A motor overload relay senses current with a bimetal strip in each pole. The strip alone gives too little heat, so this part adds more and feeds the current into the strip's upper end.

Datum: centre of the strip's section at the top of its fixed foot; x across its thickness, y across its width, z up.

- Strip 1.2 × 8 mm, in a glass sleeve 0.4 mm thick from z 1 to 33, good for 550 °C. It is bare from z 33 to 37 and notched above.
- Supply: a 1.9 mm hole at x 1.9, z 3, through a copper plate between y 13.5 and 15.
- 1.7 to 2.2 W at 36 A; survives 259 A for 3 s.
- The strip's upper end moves 2.7 mm towards +x and must stay free to do so.
- Free room: x -4 to 5.5, y -8.7 to 12.5, besides the way to the supply hole.
- Yearly need: 300,000.

About 2 W at 36 A means 1.5 mΩ. CuNi1 wire of 1.8 mm diameter and 150 mm length gives 0.025 × 0.150 / 2.54 = 1.5 mΩ, so 1.9 W. The thick wire also absorbs the surge: 100 W for 3 s into 1.4 J/K raises it by about 215 K, well within the sleeve's limit.

The wire is wound in eight half turns, each rising 4 mm. Neighbouring runs on one face are 6.2 mm apart, so the turns can't short. The tail enters the copper plate at z 3, where the strip hardly moves; a stiff wire fixed higher up would hold the strip back.

The upper end is pressed flat to 0.72 × 3.5 mm over 6 mm. This keeps the wire's cross-section and fits the 4 mm bare band. A 0.05 mm gap to the strip draws in the brazing filler.

The part in FreeCAD (millimetres):

```python
"""Heater. Its x and y are the brief's; its z starts 19 mm below the brief's datum, so the supply hole's z 3 is 22 here."""

import FreeCAD as App
import Part
from FreeCAD import Vector

COVER_Y = 47.5
STRIP_T = 1.2
STRIP_W = 8
STRIP_Y = 32.5
SLEEVE_T = 0.4
WIRE_D, HEATER_Z, HALF_TURNS, RISE = 1.8, 22, 8, 4
LAP_L, LAP_T, LAP_W, LAP_RUN_OUT, BRAZE_GAP = 6, 0.4 * WIRE_D, 1.96 * WIRE_D, 1.2 * WIRE_D, 0.05  # the heater's flattened end

HEATER_X, HEATER_Y, HEATER_TAIL = (STRIP_T + WIRE_D) / 2 + SLEEVE_T, STRIP_W / 2 + SLEEVE_T, COVER_Y - 0.2 - STRIP_Y
HEATER_RUNS = [((-1) ** k * HEATER_X - (SLEEVE_T - BRAZE_GAP) * (k == HALF_TURNS), HEATER_Z + k * RISE) for k in range(HALF_TURNS + 1)]

lap_y, lap_x = LAP_L - STRIP_W / 2, STRIP_T / 2 + BRAZE_GAP


def wire_section(x, y, z):
    circle = Part.Wire([Part.makeCircle(WIRE_D / 2)])
    circle.Placement = App.Placement(Vector(x, y, z), App.Rotation(Vector(1, 0, 0), 90))
    return circle


path = []
y = HEATER_TAIL
for k, (a, b) in enumerate(zip(HEATER_RUNS, HEATER_RUNS[1:])):
    side = (-1) ** (k + 1)
    end = HEATER_Y * side
    turn = Vector(a[0], end, a[1])
    back = Vector(b[0], end, b[1])
    top = (turn + back) * 0.5 + Vector(0, side * (back - turn).Length / 2, 0)
    path.append(Part.LineSegment(Vector(a[0], y, a[1]), turn).toShape())
    path.append(Part.Arc(turn, top, back).toShape())
    y = end
path.append(Part.LineSegment(Vector(b[0], y, b[1]), Vector(b[0], lap_y + LAP_RUN_OUT, b[1])).toShape())

start_x, start_z = HEATER_RUNS[0]
wire = Part.Wire(path).makePipeShell([wire_section(start_x, HEATER_TAIL, start_z)], True, False)

end_x, end_z = HEATER_RUNS[-1]
lap_bottom = end_z - LAP_W / 2
lap_section = Part.makePolygon([
    Vector(lap_x, lap_y, lap_bottom),
    Vector(lap_x + LAP_T, lap_y, lap_bottom),
    Vector(lap_x + LAP_T, lap_y, lap_bottom + LAP_W),
    Vector(lap_x, lap_y, lap_bottom + LAP_W),
    Vector(lap_x, lap_y, lap_bottom),
])
run_out = Part.makeLoft([wire_section(end_x, lap_y + LAP_RUN_OUT, end_z), lap_section], True)
lap = Part.makeBox(LAP_T, LAP_L, LAP_W, Vector(lap_x, lap_y - LAP_L, lap_bottom))

result = wire.fuse(run_out).fuse(lap)
Part.show(result)
```
